An electric actuator lifts the scrubbing head of a floor machine, and a pair of these parts, one each side of its 20 mm wide eye, joins it to the head. The pin is 6 mm thick.

Datum is the corner where the head's steel top plate meets the front face of an upright rib, 11 mm high here; both can be welded to. With the brushes just touching the floor and the actuator taut, the pin lies 22.6 mm ahead of the rib and 46.9 mm above the plate. The actuator rises forward from there at 40°, and at 28° with the head lifted.

To scrub, the actuator runs out another 11.5 mm. The head must then be free to sink 14 mm and rise 20 mm over uneven floors. Peak pull is 1,000 N for the pair. Yearly need: 3,000.

The float calls for lost motion, so the pin runs in a slot and not in a round hole. The slot starts at the given pin position and runs down and back along the actuator's line, 26 mm between end centres and 6.2 mm wide. To lift, the pin pulls on the upper end. Run out by 11.5 mm, it stands near the middle, and the head floats 14 mm down and 22 mm up.

Each lug is 4 mm S235 and takes 500 N. The pin presses with 500 / (6 × 4) = 21 MPa. Round the slot there is 7.9 mm of steel. The foot is about 47 mm long on the plate: with the head lifted, 441 N acts level at 47 mm height, which gives 14 MPa in bending.

Laser cutting makes slot and outline in one step, and tumbling smooths the edges. The foot is welded to plate and rib.

The model, in CadQuery:

```python
"""Head lug. Its slot lies along the actuator: the pin lifts the head by its upper end, and the head floats on the rest.
It is drawn flat, with x forward and y up; the datum corner of plate and rib lies at x = 146, y = 118."""

import math
import cadquery as cq


def sin(degrees):
    return math.sin(math.radians(degrees))


def cos(degrees):
    return math.cos(math.radians(degrees))


BUMPER_IN = 328
FRONT_X = BUMPER_IN - 4
LUG_REACH = 27
LUG_T = 4
HOOD_TOP = 115
HEAD_TOP = HOOD_TOP + 3
LINK = 170
LINK_DROOP = 7.5
LINK_FALL = LINK * sin(LINK_DROOP)
HEAD_LIFT = 41
LIFT_SLOPE = 28
LIFT_CLOSED = 145
LIFT_SLOT = 26
LIFT_TOP = cq.Vector(FRONT_X - LUG_REACH, 0, 274)
LINK_SHIFT = math.sqrt(LINK**2 - (HEAD_LIFT - LINK_FALL) ** 2) - LINK * cos(LINK_DROOP)
LIFT_FOOT = LIFT_TOP - cq.Vector(cos(LIFT_SLOPE), 0, sin(LIFT_SLOPE)) * LIFT_CLOSED - cq.Vector(LINK_SHIFT, 0, HEAD_LIFT)
LIFT_WAY = (LIFT_FOOT - LIFT_TOP).normalized()
ARM_AT = cq.Vector(225, -235, HEAD_TOP)
SPRING_TAB = -24
SPRING = dict(wire=1.6, outer=14, coils=12, free=66, fitted=55)

top, low = (point.toTuple()[::2] for point in (LIFT_FOOT, LIFT_FOOT + LIFT_WAY * LIFT_SLOT))
rib_face = ARM_AT.x + SPRING_TAB - SPRING["fitted"]
slot_plane = cq.Plane(
    origin=((top[0] + low[0]) / 2, (top[1] + low[1]) / 2, 0),
    xDir=(top[0] - low[0], top[1] - low[1], 0),
    normal=(0, 0, 1),
)

eye = cq.Workplane(slot_plane).slot2D(LIFT_SLOT + 2 * 11, 2 * 11).extrude(LUG_T)
foot = (
    cq.Workplane("XY")
    .polyline([(rib_face, HEAD_TOP), (top[0] + 24, HEAD_TOP), (top[0] + 8, top[1]), (rib_face, low[1])])
    .close()
    .extrude(LUG_T)
)
slot = cq.Workplane(slot_plane).slot2D(LIFT_SLOT + 2 * 3.1, 2 * 3.1).extrude(LUG_T)
lug = foot.union(eye).cut(slot)

result = lug
```
